The driving pulley on the motor of a robot's bend axis.

- Datum: the motor's flange face. Shaft 8 mm thick, ending at 25 mm, shoulder at 2.5 mm, 3 mm key from 6.5 to 22 mm, M3 thread in the end.
- Belt: HTD 5M, 9 mm wide, 490 mm long, running between 16 and 25 mm from the flange.
- The driven pulley, 195 mm away, has 20 teeth and a rim on the side away from the motor. The step is 1:1.
- A 4 mm plate with a 30 mm hole lies on the flange.
- 0.95 N m at peak, 4,800 rpm, frequent reversing; it must not work loose.
- Closed space, no oil. 300 a year.

A 1:1 step means 20 teeth, 30.7 mm over the tips. At peak the belt pulls with 0.95 N m / 15.9 mm = 60 N, which is light, so 6061-T6 serves and keeps the inertia low.

The toothed part is 11 mm wide, 1 mm more than the belt on each side. It has one rim only, toward the motor. The driven pulley has the other, so the belt is held both ways, yet slips on easily. The open end also lets the mill cut the grooves straight in along the axis.

An 18 mm hub reaches back to the shaft's shoulder. The front face stands 1 mm beyond the shaft's end, so the end screw's washer presses on the pulley and clamps it there. The broached keyway carries the torque: 238 N on the key's side is about 14 MPa. The blank is turned in 6061, and anodising hardens the grooves against wear.

CAD program (CadQuery, mm):

```python
"""Bend pulley. The teeth begin at z = 0, which is 15 mm from the motor's flange face; z points away from the motor."""

import math
import cadquery as cq

BEND_PLATE_AT = 53
BEND_BELT_AT = 66

PILOT_H = 2.5
SHAFT = 8
KEY = 3  # the width of its parallel key
KEY_HIGH = 1.4  # DIN 6885: the depth of the keyway in a hub
BELT_PITCH = 5
PULLEY_W = 11
PULLEY_RIM = 2
HUB_WALL = 5
GROOVE_DEPTH, GROOVE_R, GROOVE_TIP, GROOVE_FLARE = 2.16, 1.56, 0.5, 7  # the 5M pulley groove of JB/T 7512.2; each flank leans out by that many degrees
SMALL_TEETH = 20
Z = cq.Vector(0, 0, 1)


def tangents(circles):
    """The straight runs (start, end) of a band laid round the circles."""
    runs = []
    for (x0, y0, r0), (x1, y1, r1) in zip(circles, circles[1:] + circles[:1]):
        a = math.atan2(y1 - y0, x1 - x0) - math.acos((r0 - r1) / math.hypot(x1 - x0, y1 - y0))
        runs.append([(x + r * math.cos(a), y + r * math.sin(a)) for x, y, r in ((x0, y0, r0), (x1, y1, r1))])
    return runs


def outline(circles):
    """A closed wire of lines and arcs round the circles."""
    runs = tangents(circles)
    wire = cq.Workplane("XY").moveTo(*runs[0][0])
    for (_, end), (following, _) in zip(runs, runs[1:] + runs[:1]):
        wire = wire.lineTo(*end).tangentArcPoint(following, relative=False)
    return wire.close()


def pulley_d(teeth):
    return round(teeth * BELT_PITCH / math.pi - 1.14, 2)


def groove(teeth):
    """The groove on +x, as the circles that the outline runs round: tip, bottom, tip."""
    flare = math.radians(GROOVE_FLARE)
    flank = cq.Vector(math.cos(flare), math.sin(flare), 0)
    bottom = cq.Vector(pulley_d(teeth) / 2 - GROOVE_DEPTH + GROOVE_R, 0, 0)
    beside = bottom + Z.cross(flank) * (GROOVE_R + GROOVE_TIP)
    tip = beside + flank * (math.sqrt((pulley_d(teeth) / 2 - GROOVE_TIP) ** 2 - beside.cross(flank).Length ** 2) - beside.dot(flank))
    return [(tip.x, -tip.y, GROOVE_TIP), (bottom.x, 0, -GROOVE_R), (tip.x, tip.y, GROOVE_TIP)]


BEND_TEETH_AT = BEND_BELT_AT + PULLEY_RIM - BEND_PLATE_AT

edge = []
for k in range(SMALL_TEETH):
    c, s = math.cos(2 * math.pi * k / SMALL_TEETH), math.sin(2 * math.pi * k / SMALL_TEETH)
    edge += [(x * c - y * s, x * s + y * c, r) for x, y, r in groove(SMALL_TEETH)]

# Teeth from z = 0 to the width, one rim behind them; the hub reaches back to the shaft's shoulder.
hub, end = SHAFT + 2 * HUB_WALL, PILOT_H - BEND_TEETH_AT
rim = cq.Workplane("XY").circle((pulley_d(SMALL_TEETH) + 5) / 2).extrude(-PULLEY_RIM)
pulley = (
    outline(edge)
    .extrude(PULLEY_W)
    .union(rim)
    .union(cq.Workplane("XY").circle(hub / 2).extrude(end))
    .faces(">Z")
    .workplane(origin=(0, 0, 0))
    .hole(SHAFT)
    .faces("<Z")
    .edges(cq.selectors.RadiusNthSelector(0))
    .chamfer(0.5)
)

keyway = cq.Workplane("XY", origin=(0, 0, end)).box(
    SHAFT / 2 + KEY_HIGH, KEY, PULLEY_W - end, centered=(False, True, False)
)

result = pulley.cut(keyway)
```
